- Job: keep dust and splashes (IP54) out of a robot joint, between its housing and its removable plastic cap.
- Housing rim: a flat face cut at 15° across a round barrel of 151 mm outside diameter with a 4.5 mm wall. It is painted aluminium.
- Cap edge: parallel to the rim and nominally 2 mm above it. It covers at least the outer 2.2 mm of the wall.
- The cap is screwed to four posts inside the joint, not to the rim, so the gap varies with the height of the posts. Four M3 screws supply all the closing force.
- The cap comes off for service, and the seal must then stay on the housing.
- 0 to 50 °C. 8,000 a year.

The gap is not controlled by the faces it lies between, and a thin plastic cap cannot press hard. That calls for a soft seal with a lot of travel: closed-cell foam 3 mm thick, squeezed to 2 mm. It still touches if the posts stand a little high, and a solid rubber ring of that thickness would bow the cap.

A round barrel cut at 15° has an elliptical rim, so the gasket is an ellipse too, 156.3 × 151 mm outside. The band is 3.6 mm wide on the short axis. Its outer edge follows the housing's skin, which puts it under the cap's edge all round, and 0.9 mm of the wall stays free inside.

It is a flat shape of one thickness, so a steel-rule die cuts it from sheet. The sheet has an adhesive back, which holds the gasket on the housing when the cap is lifted.

CAD program (CadQuery, mm):

```python
"""Shoulder cap gasket."""

import math
import cadquery as cq

cos = lambda degrees: math.cos(math.radians(degrees))
GASKET = 3
GASKET_WIDTH = 3.6

r = 75.5
slant = 15

gasket = (
    cq.Workplane("XY")
    .ellipse(r / cos(slant), r)
    .ellipse((r - GASKET_WIDTH) / cos(slant), r - GASKET_WIDTH)
    .extrude(GASKET)
)

result = gasket
```
